The outer side of a humanoid robot's knee needs a cover that turns with the shin and hides the joint's screws and cable. Measured outward from the drive's output face, the shin's arm is 10 mm thick; it ends in a round hub of 27 mm radius and leaves toward 0°, up to 54 mm wide, with a 4.5 mm cable lying on it. The hub has M3 threads at 23.5 mm radius, at 120° and 240°. The thigh's ring, 94 mm across, lies 1 mm behind the output face and must not be rubbed over 165° of travel. Thigh and calf covers leave a round opening of 96 mm, and the lid should finish at least level with the calf, 28.5 mm out. It is in full view and carries only knocks, indoors. Build rate: 100 a year, the same piece for both legs.

The lid is a cup, 90 mm across, which leaves 3 mm to the neighbouring covers. Its outer face stands 30 mm out, just proud of the calf, with a 6 mm rounded edge. The rim stops 0.6 mm short of the thigh's ring, so nothing rubs.

One opening, 54 mm wide and 17 mm high, lets out the arm with its cable. The rest of the rim stays closed. The shape is symmetrical about the 0° line, so one piece serves both legs.

Two hollow posts carry the screws down to the hub. The heads sit on a 5 mm floor deep in the posts, so short screws do. The posts are 8.4 mm wide right down to the hub, which gives 1.2 mm of wall round the 6 mm bore for the heads; they stand 0.7 mm over the hub's edge, where nothing is in their way. Feet 7 mm wide would just reach that edge, at 27 mm radius, but they would share with the posts above them a ring only 0.5 mm wide, which is too thin to print soundly and can break at a knock.

Powder-printed PA12 suits the number and forms cup and posts in one piece without a mould. The side wall is 2 mm and the face 3 mm, enough for knocks.

CAD program (CadQuery, mm):

```python
"""Knee lid. The grey disc on the knee's outer side."""

import math
import cadquery as cq

CLEAR = {2: 2.4, 2.5: 2.9, 3: 3.4, 4: 4.5, 5: 5.5}
SINK = {2: 4.2, 2.5: 5.2, 3: 6, 4: 7.6, 5: 9.2}
HIP_HUB_R = 27
SHIN_ARM_T = 10
KNEE_R = 47
WALL = 2


def polar(r, angles):
    return [(r * math.cos(math.radians(a)), r * math.sin(math.radians(a))) for a in angles]


CUP_SCREW_ANGLES = (120, 240)


def lid(r, height, edge, thick, circle, floor):
    """A cup over an output and its bracket, on two bosses; floor lies under their screws."""
    cup = cq.Workplane("XY", origin=(0, 0, -0.4)).circle(r).extrude(height + 0.4).edges(">Z").fillet(edge)
    cavity = cq.Workplane("XY", origin=(0, 0, -1)).circle(r - WALL).extrude(height - WALL).edges(">Z").chamfer(edge / 1.5)
    bosses = polar(circle, CUP_SCREW_ANGLES)
    # one width right down, for 1.2 of wall round the heads
    posts = cq.Workplane("XY", origin=(0, 0, thick)).pushPoints(bosses).circle(8.4 / 2).extrude(height - WALL - thick)
    return (
        cup.cut(cavity)
        .union(posts)
        .faces(">Z")
        .workplane(origin=(0, 0, height))
        .pushPoints(bosses)
        .cboreHole(CLEAR[3], SINK[3], height - thick - floor)
    )


part = lid(KNEE_R - 2, 30, 6, SHIN_ARM_T, HIP_HUB_R - 3.5, 5)
pocket = cq.Workplane("XY").box(60 - 25, 2 * 27, SHIN_ARM_T + 8, centered=(False, True, False)).translate((25, 0, -1))

result = part.cut(pocket)
```
